After a stator is wound, each slot must be shut towards the rotor, and the two coils in it, which belong to different phases, must be kept apart. 72,000 are needed a year, twelve to a motor.

- Datum: the stator axis and the middle of the stack. Tooth centres lie 15° either side of the slot's centre.
- The lined slot is free from 15.5 out along each tooth to 22.4; its lined flanks stand 2.0 from the tooth centres.
- The slot's mouth is 2.2 wide.
- Coils begin 17.3 out, with a 1.5 lane between them, and measure 53.2 over their heads.
- It goes in lengthwise, past finished coils. A circuit board lies 27.6 behind the middle.
- 560 V bus; class F winding; cast in epoxy afterwards.

Two jobs in one slot suggest a T: a bar across the mouth and a web between the coils. The section is constant, so I extrude it and saw it to length. PPSU keeps its stiffness at class F temperature.

The bar fills the space between liner and coils, 1.72 mm thick, with 0.04 mm of play on its faces. It is bent in the middle, because each half lies square to its own tooth. At 4 to 5 mm across it is wider than the 2.2 mm mouth, so it cannot fall through to the rotor.

The web is 1.2 mm thick in the 1.5 mm lane, which leaves 0.15 mm a side for uneven turns. It reaches almost to the liner at the slot's back. The length, 53.2 mm, equals that of the coils, so the phases stay parted over the heads too. The long edges are rounded to 0.3 mm, to slide past enamelled wire. The sawn ends are deburred and their edges broken by 0.2 mm, because a square end would lead past the enamel with only 0.15 mm a side at the web and 0.04 mm at the bar, and could scrape it. So the web enters its lane 0.8 mm thick, with 0.35 mm a side, and the bar has 0.24 mm to the coils there. Both ends are alike, so either may go in first.

The part in CadQuery (millimetres):

```python
"""Slot wedge."""

import math
import cadquery as cq

TEETH, SHEET, STATOR_SHEETS = 12, 0.5, 84
STATOR_Z = 21.5
STATOR_END = STATOR_Z + STATOR_SHEETS * SHEET
TOOTH_WIDE = 3.6
SHOE_BACK = 15.3
YOKE_FRONT = 22.6
SLOT_R = 0.3
INSULATOR_T = 3
LINER_T = 0.2
LINER_LONG = STATOR_END - STATOR_Z + 2 * INSULATOR_T
COIL_FROM = 17.3
COIL_HEAD = 2.6
WEDGE_WEB, WEDGE_PLAY, WEDGE_LONG = 1.2, 0.04, LINER_LONG + 2 * COIL_HEAD
WEDGE_LEAD_IN = 0.2  # on the sawn ends, which pass enamelled wire


def polar(radius, angle):
    return radius * math.cos(math.radians(angle)), radius * math.sin(math.radians(angle))


def beside(out, gap):
    """Across the tooth on +x, `out` along it: the edge of a gap in the middle of the slot."""
    half = math.pi / TEETH
    return out * math.tan(half) - gap / 2 / math.cos(half)


def other_side(side):
    """Corners mirrored about the middle of the slot between the teeth at 0 and 30 degrees."""
    c, s = polar(1, 360 / TEETH)
    return [(u * c + v * s, u * s - v * c) for u, v in side[::-1]]


def wedge_corners():
    """A bar that shuts the slot's mouth against the liner, and a web between the two coils."""
    front, back = SHOE_BACK + LINER_T + WEDGE_PLAY, COIL_FROM - WEDGE_PLAY
    flank, tip = TOOTH_WIDE / 2 + LINER_T + WEDGE_PLAY, YOKE_FRONT - LINER_T - WEDGE_PLAY
    side = [(front, flank), (back, flank), (back, beside(back, WEDGE_WEB)), (tip, beside(tip, WEDGE_WEB))]
    return side + other_side(side) + [(front, beside(front, 0))]


corners = wedge_corners()
ridge = corners[-1]  # stays sharp

wedge = (
    cq.Workplane("XY")
    .polyline(corners)
    .close()
    .extrude(WEDGE_LONG / 2, both=True)
    .edges("|Z")
    .filter(lambda e: math.dist((e.Center().x, e.Center().y), ridge) > 1e-3)
    .fillet(SLOT_R)
    .faces("<Z or >Z")
    .edges()
    .chamfer(WEDGE_LEAD_IN)
)

result = wedge
```
